Design the carrier that insulates a mains coil from the steel of a fan motor and holds its terminals. Datum: the middle of the coil's steel bar, y along the bar, z along the shaft.

- Bar: 14 wide in x, 13.75 to 14.25 high in z, 39.7 long. It must not rattle.
- Core legs: inner faces at y = ±17.25, reaching out to x = 7.0. Copper wires reach x = -18.1.
- Winding: 3,300 turns, 0.144 mm over the enamel.
- Thermal fuse, 2.1 x 6.5 mm, close under the winding. Its 1 mm sleeved mains lead may cross no turns.
- Two terminals 0.8 thick, with 4.8 wide shanks, at x = 17.3 and z = 12 and -2. They point towards -y, with shoulders at y = -19.7, and take 67 N of push and pull. Barbs hold each shank in its slot until its inner end is peened over. A solder tail leaves each towards +x, its neck between y = -18.9 and -19.7.
- 130 °C; V-0.
- 1,000,000 a year.

Heat, flame rating and terminal loads lead to V-0 PBT with 30% glass, injection moulded. The mould parts across the tube, and a slide cores the tube from each end.

At 34.2 mm long, the bobbin clears the core's legs by 0.15 mm at each end. Flanges 1.8 mm thick leave 30.6 mm for the wire: 17 layers of about 194 turns take 28 mm by 2.45 mm. The tube's wall is 1.1 mm at its middle and thins with the draft.

The bore is 14.3 x 14.8 mm at its middle and has draft, so it cannot grip by itself. Eight parallel crush ribs stand 0.05 mm into the nominal bar. The four that bear on its 14 mm width grip even the thinnest stack.

The fuse lies in a bed on the back of the tube, under the first layer. Its lead leaves through a hole in the flange below the turns, then follows a groove under the ledge. That ledge, outside the core, is 3.1 mm thick and slotted for the terminals' shanks.

CAD program (build123d, mm):

```python
"""Bobbin."""

from math import radians, tan
from build123d import *

SHEET = 0.5
SHEETS = 28  # the dies gauge the strip and add or drop a sheet, so that a stack is within 0.25 of its height
STACK = SHEETS * SHEET
BAR_W = 14
BAR_L = 39.6
DRAFT = 0.6
BOBBIN_L = 34.2
FLANGE_W, FLANGE_T, FLANGE_R, EDGE_R = 34.5, 1.8, 6, 0.5
FLANGE_DEEP = 33
TUBE_WALL, TUBE_R = 1.1, 1.2
TUBE_PLAY, STACK_PLAY = 0.15, 0.4  # a side: across the bar, and on its height
CRUSH_R, CRUSH_AT, CRUSH_TIGHT, CRUSH_LEAD = 0.7, 3.75, 0.05, 3  # eight crush ribs in the tube grip the bar
RIB_X, RIB_Y = (7.3, 9.3), -20.4
LEDGE_X, LEDGE_STEP_X = 21.6, 13.8
LEDGE_TOP, LEDGE_BOTTOM = -16.6, -19.7
LEDGE_DEEP = 29
LEAD_NOTCH_W, LEAD_NOTCH_Z = 2.2, 10
POCKET_X, POCKET_Y, POCKET_W, POCKET_L = 11.4, -18, 4, 12  # cores out the ledge
FUSE_D, FUSE_L, FUSE_Y, FUSE_PLAY = 2.1, 6.5, -5, 0.3
CHANNEL_W = 1.4  # the mains lead leaves through a hole below the first layer, so the flange parts it from the turns
GROOVE_Y, GROOVE_Z = -18.5, -11.5  # floor and middle of that lead's groove under the ledge
BED_GROOVE_W, BED_GROOVE_X = 3.4, 4.4  # they core out the bed
TAB_T = 0.8
TAB_X, TAB_ZS = 17.3, (12, -2)
SHANK_W, SHANK_PLAY = 4.8, 0.05  # through the ledge
NECK_Y = -18.9  # the tail passes under the slot's end wall
BOTH = (1, -1)
TUBE_W, TUBE_DEEP = BAR_W + 2 * (TUBE_PLAY + TUBE_WALL), STACK + 2 * (STACK_PLAY + TUBE_WALL)
FLANGE_IN = BOBBIN_L / 2 - FLANGE_T
TUBE_BACK = -TUBE_DEEP / 2 - FUSE_D  # the top of the fuse's bed
FUSE_Z = TUBE_BACK + FUSE_D / 2


def bobbin_bore():
    """The bore has draft; the crests of its crush ribs run parallel, with a lead-in at each end."""
    with BuildPart() as rib:
        with BuildSketch():
            Polygon((0, -BOBBIN_L / 2), (CRUSH_R, CRUSH_LEAD - BOBBIN_L / 2), (CRUSH_R, BOBBIN_L / 2 - CRUSH_LEAD), (0, BOBBIN_L / 2), align=None)
        revolve(axis=Axis.Y)
    rib_x, rib_z = (size / 2 - CRUSH_TIGHT + CRUSH_R for size in (BAR_W, STACK))
    with BuildPart() as bore:
        with BuildSketch(Plane.XZ):
            Rectangle(BAR_W + 2 * TUBE_PLAY, STACK + 2 * STACK_PLAY)
        extrude(amount=BAR_L / 2 + 1, both=True, taper=-DRAFT)
        with Locations([(i * x, 0, k * z) for x, z in ((rib_x, CRUSH_AT), (CRUSH_AT, rib_z)) for i in BOTH for k in BOTH]):
            add(rib.part, mode=Mode.SUBTRACT)
    return bore.part


def ledge_hollows():
    """What is cored from below: the terminals' slots and notches, a pocket, and the hole and groove of the fuse's lead."""
    deep = LEDGE_TOP - LEDGE_BOTTOM
    with BuildPart() as hollows:
        with BuildSketch(*[Plane.XY.offset(z) for z in TAB_ZS]):
            with Locations((TAB_X, LEDGE_TOP)):
                Rectangle(SHANK_W + SHANK_PLAY, 2 * deep, align=(Align.CENTER, Align.MAX))
            with Locations((TAB_X, NECK_Y)):
                Rectangle(LEDGE_X - TAB_X + 1, deep, align=(Align.MIN, Align.MAX))
        extrude(amount=(TAB_T + SHANK_PLAY) / 2, both=True)
        with BuildSketch(Plane.XZ.offset(-POCKET_Y)):
            with Locations((POCKET_X, 0)):
                RectangleRounded(POCKET_W, POCKET_L, 1)
        extrude(amount=deep, taper=-1)
        with BuildSketch(Plane.XZ.offset(-GROOVE_Y)):
            with Locations((RIB_X[0] - 1, GROOVE_Z)):
                Rectangle(LEDGE_X - RIB_X[0] + 2, CHANNEL_W, align=(Align.MIN, Align.CENTER))
        extrude(amount=deep, taper=-1)
        with BuildSketch(Plane.XZ.offset(FLANGE_IN)):
            with Locations((0, FUSE_Z)):
                Circle(CHANNEL_W / 2 - 0.05)
        extrude(amount=2 * deep, taper=-1)
    return hollows.part


edge, out, lean = FLANGE_W / 2, BOBBIN_L / 2, tan(radians(DRAFT))
with BuildPart() as bobbin:
    # flanges, stop rib and terminal ledge
    with BuildSketch() as section:
        with Locations((0, FLANGE_IN)):
            Rectangle(FLANGE_W, FLANGE_T, align=(Align.CENTER, Align.MIN))
        Polygon((-edge, -FLANGE_IN), (-edge, -out), (RIB_X[0], -out), (RIB_X[0], RIB_Y), (RIB_X[1], RIB_Y),
                (RIB_X[1], LEDGE_BOTTOM), (LEDGE_X, LEDGE_BOTTOM), (LEDGE_X, LEDGE_TOP),
                (LEDGE_STEP_X, LEDGE_TOP), (LEDGE_STEP_X, -FLANGE_IN), align=None)
        fillet(section.vertices().filter_by(lambda v: abs(v.X) >= edge or v.Y == RIB_Y), EDGE_R)
    extrude(amount=FLANGE_DEEP / 2, both=True, taper=DRAFT)
    with BuildSketch(Plane.XZ):
        RectangleRounded(FLANGE_W + 0.2, FLANGE_DEEP, FLANGE_R)
    upper = extrude(amount=-BOBBIN_L, mode=Mode.PRIVATE)
    with BuildSketch(Plane.XZ):
        RectangleRounded(FLANGE_W + 0.2, FLANGE_DEEP, FLANGE_R)
        with Locations((RIB_X[1], 0)):
            Rectangle(LEDGE_X, FLANGE_DEEP, align=(Align.MIN, Align.CENTER), mode=Mode.SUBTRACT)
            Rectangle(LEDGE_X, LEDGE_DEEP, align=(Align.MIN, Align.CENTER))
        with Locations((RIB_X[1] + LEAD_NOTCH_W / 2, LEAD_NOTCH_Z + 5)):  # notch for the winding's end
            Trapezoid(LEAD_NOTCH_W + 0.2, 10, 89, rotation=180, mode=Mode.SUBTRACT)
    lower = extrude(amount=BOBBIN_L, mode=Mode.PRIVATE)
    add(upper + lower, mode=Mode.INTERSECT)
    # tube
    with BuildSketch(Plane.XZ) as tube:
        side = [(TUBE_W / 2 - lean * abs(z), z) for z in (TUBE_BACK, 0, TUBE_DEEP / 2)]
        Polygon(*side, *[(-x, z) for x, z in reversed(side)], align=None)
        fillet(tube.vertices().filter_by(lambda v: abs(v.Y) > 1), TUBE_R)
    extrude(amount=out - FLANGE_T / 2, both=True)
    # the fuse's pocket, the channel for its leads, and coring grooves
    with BuildSketch(Plane.XY.offset(-TUBE_DEEP / 2)):
        with Locations((0, FUSE_Y)):
            Rectangle(FUSE_D + FUSE_PLAY, FUSE_L + FUSE_PLAY)
        with Locations((0, -FLANGE_IN)):
            Rectangle(CHANNEL_W, 2 * FLANGE_IN - TUBE_WALL, align=(Align.CENTER, Align.MIN))
        with GridLocations(2 * BED_GROOVE_X, 0, 2, 1):
            Rectangle(BED_GROOVE_W, 2 * (FLANGE_IN - TUBE_WALL))
    extrude(amount=-FLANGE_DEEP / 2, taper=-DRAFT, mode=Mode.SUBTRACT)
    add(bobbin_bore(), mode=Mode.SUBTRACT)
    add(ledge_hollows(), mode=Mode.SUBTRACT)

result = bobbin.part
```
